Compressed air passes four line filters on each machine, and each needs a bowl to enclose its element and catch the water; 800 a year. The bowl is unscrewed to change the element.

Heights are from the filter head's lower face.

- The head's mouth is smooth, 86 mm in diameter, for the first 8 mm up. Above that it is threaded M84 x 2 to 22 mm. It closes at 26 mm.
- The element hangs down to 118 mm below the face and is 56 mm in diameter.
- An automatic drain with a G1/4 male thread, 12 mm long, screws into the lowest point, on the axis. Water must collect there without touching the element.
- The next filter's axis is 112 mm away.

Pressure reaches 17.6 bar and comes and goes daily. The air is wet and lukewarm.

A deep cup with two threads, 800 times a year, suits a gravity die: A356 fills it soundly, and the cup needs machining only at its neck and floor. It is poured through the floor and parted at the collar, with 2° of draft inside and out.

The neck rises 22 mm. Its upper half is threaded M84 x 2; below that, a 2.5 mm O-ring seals in the smooth 86 mm mouth, so the thread carries load but need not seal. A 96 mm collar stops against the head.

Inside, the bowl narrows from 73 mm to about 62 mm at the floor, still 3.5 mm clear of the element's end. The floor lies 140 mm down, which leaves 22 mm for water. It is 18 mm thick, for the drain's thread.

The wall is nearly 9 mm: 1.76 x 35.3 / 8.7 = 7 MPa. The neck's relief is thinner and carries 10.2 kN endways on 1,100 mm², 9 MPa.

The part in FreeCAD (millimetres):

```python
"""Filter bowl. The filter head's lower face is z = 0, and z points down: the neck is at negative z, the floor at the far end."""

import math

import FreeCAD as App
import Part
from FreeCAD import Vector

DRAFT, CAST_R, EDGE_R, STOCK_R = 2, 4, 3, 2  # draft, inside fillet, outside edge, fillet that is machined away
DIE_STOCK = 1.5
SLIDE_GAP = 0.08
GROOVE_W = 1.4
BOWL_D, BOWL_L, BOWL_COLLAR = 88, 158, (96, 8)
BOWL_THREAD = 84
BOWL_NECK = 22
BOWL_BORE = 73
BOWL_FLOOR = 18
BOWL_SEAL = 86
BOWL_RING = (82, 2.5)  # bore, cord
BOWL_RING_Z = -3.5
BOWL_ROOT, BOWL_RELIEF = 81, (-11, -7)  # the thread's relief
G4 = 13.16  # ISO 228
Z = Vector(0, 0, 1)


def turned(points):
    """A profile of (radius, z), revolved about z. A third size rounds that corner; the first stays sharp."""
    corners = [Vector(p[0], 0, p[1]) for p in points]
    count = len(corners)
    edges, last = [], corners[0]
    for i in range(1, count + 1):
        corner, point = corners[i % count], points[i % count]
        if len(point) > 2:
            radius = point[2]
            back = (corners[i - 1] - corner).normalize()
            ahead = (corners[(i + 1) % count] - corner).normalize()
            half = back.getAngle(ahead) / 2
            reach = radius / math.tan(half)
            start, end = corner + back * reach, corner + ahead * reach
            middle = corner + (back + ahead).normalize() * (radius / math.sin(half) - radius)
            edges.append(Part.LineSegment(last, start).toShape())
            edges.append(Part.Arc(start, middle, end).toShape())
            last = end
        else:
            edges.append(Part.LineSegment(last, corner).toShape())
            last = corner
    return Part.Face(Part.Wire(edges)).revolve(Vector(0, 0, 0), Z, 360)


def piston_groove(seal, z):
    bore, cord = seal
    width = GROOVE_W * cord
    base = Vector(0, 0, z - width / 2)
    return Part.makeCylinder(bore / 2 + 2 * cord, width, base).cut(Part.makeCylinder(bore / 2, width, base))


def lean(length, angle=DRAFT):
    """How far a wall with draft leans over a length."""
    return length * math.tan(math.radians(angle))


def filter_bowl_casting():
    """Parted at its collar."""
    r, (collar, wide), neck, inside = BOWL_D / 2, BOWL_COLLAR, BOWL_SEAL / 2 + DIE_STOCK, BOWL_BORE / 2
    rim, seat, floor, end = -BOWL_NECK - DIE_STOCK, -DIE_STOCK, BOWL_L - BOWL_FLOOR, BOWL_L + DIE_STOCK
    return turned([
        (inside, rim),
        (neck - lean(BOWL_NECK), rim),
        (neck, seat, STOCK_R),
        (collar / 2, seat),
        (collar / 2 - lean(wide - seat), wide, EDGE_R),
        (r, wide + 4, CAST_R),
        (r - lean(floor - wide), floor + 4, 12),
        (r - 18, end),
        (0, end),
        (0, floor),
        (inside - lean(floor - rim), floor, 10),
    ])


def make_filter_bowl():
    land, crest, root = (BOWL_SEAL - SLIDE_GAP) / 2, BOWL_THREAD / 2, BOWL_ROOT / 2
    part = filter_bowl_casting()

    # the stock over the two machined ends
    part = part.cut(Part.makeCylinder(BOWL_D, 2 * DIE_STOCK, Vector(0, 0, BOWL_L)))
    part = part.cut(Part.makeCylinder(BOWL_D, 2 * DIE_STOCK, Vector(0, 0, -BOWL_NECK - 2 * DIE_STOCK)))

    # the neck, with its thread, relief and land
    part = part.cut(turned([
        (root, -BOWL_NECK),
        (crest, crest - root - BOWL_NECK),
        (crest, BOWL_RELIEF[0]),
        (root, BOWL_RELIEF[0]),
        (root, BOWL_RELIEF[1]),
        (land, BOWL_RELIEF[1]),
        (land, 0),
        (BOWL_D, 0),
        (BOWL_D, -BOWL_NECK),
    ]))
    part = part.cut(piston_groove(BOWL_RING, BOWL_RING_Z))

    # the drain, through the floor
    part = part.cut(Part.makeCylinder(G4 / 2, BOWL_FLOOR, Vector(0, 0, BOWL_L - BOWL_FLOOR)))
    return part.removeSplitter()


result = make_filter_bowl()
Part.show(result)
```
